- A tongue in front of the wearer's thigh, on which the closing strap of an exoskeleton's cuff grips and peels off.
- Datum: limb axis, X forward. The cuff's free arm has its inner face at Y 75 and ends at X 51.
- Fixing: a 4 mm rivet through that arm at X 38. A pocket in the arm reaches from X 15.4 to X 46, 38.6 mm wide, for a stitched doubler.
- The strap is 44 mm wide and loop-faced. It comes from the other side across the front, about 90 mm forward of the axis.
- Pull along the strap: about 50 N in normal walking, up to 215 N at worst.
- Opened and closed several times a day. 60 a year.

Grip area decides the length. I use hook-faced webbing 38 mm wide and 2 mm thick, cut flat. From the rivet it runs forward, turns round the front of the thigh and continues 70 mm straight across, about 170 mm in all. The strap can then lie on some 115 mm of it. That makes 115 × 38 = 4,400 mm² of hooks, and at 215 N they see 49 kPa in shear. I expect the lap to hold about 280 N, which a pull test has to confirm.

At 38 mm the tape is 3 mm narrower than the strap on each side, so no hooks stand out past the strap's edges to scratch hands or clothes.

The rivet hole is 4.2 mm and lies 22 mm from the end. That leaves length behind it to stitch on the doubler, which spares the hole. Across the hole the webbing bears 215/(33.8 × 2) = 3.2 MPa.

The part in CadQuery (millimetres):

```python
"""Thigh hook tape."""

import cadquery as cq

CUFFS = {"thigh": (75, 33, 51, 184), "calf": (62, 28, 36, -175)}
CUFF_T = 7
CUFF_RIVET_BACK = 13
DOUBLER = (-22, 8)
STRAP_T = 2
HOOK_W = 38
STRAP_FRONT = 70


def strap_corner(limb):
    return CUFFS[limb][0] + (CUFF_T - STRAP_FRONT) / 2


def hook_section(limb):
    """A tongue of hook-faced webbing, from the front of the limb to the rivet in the cuff's inner arm."""
    radius, behind, reach, _ = CUFFS[limb]
    corner = strap_corner(limb)
    bend_x, bend_y = behind + 15, radius - corner
    front = bend_x + corner
    bottom = corner - radius - CUFF_T
    end = reach - CUFF_RIVET_BACK + DOUBLER[0]
    return (
        cq.Workplane("XY")
        .moveTo(front, bottom)
        .lineTo(front, bend_y)
        .tangentArcPoint((bend_x, radius), relative=False)
        .lineTo(end, radius)
        .lineTo(end, radius - STRAP_T)
        .lineTo(bend_x, radius - STRAP_T)
        .tangentArcPoint((front - STRAP_T, bend_y), relative=False)
        .lineTo(front - STRAP_T, bottom)
        .close()
    )


limb = "thigh"

radius, _, reach, _ = CUFFS[limb]
rivet_hole = (
    cq.Workplane("XZ")
    .workplane(offset=-radius)
    .pushPoints([(reach - CUFF_RIVET_BACK, 0)])
    .circle(4.2 / 2)
    .extrude(STRAP_T)
)

result = hook_section(limb).extrude(HOOK_W / 2, both=True).cut(rivet_hole)
```
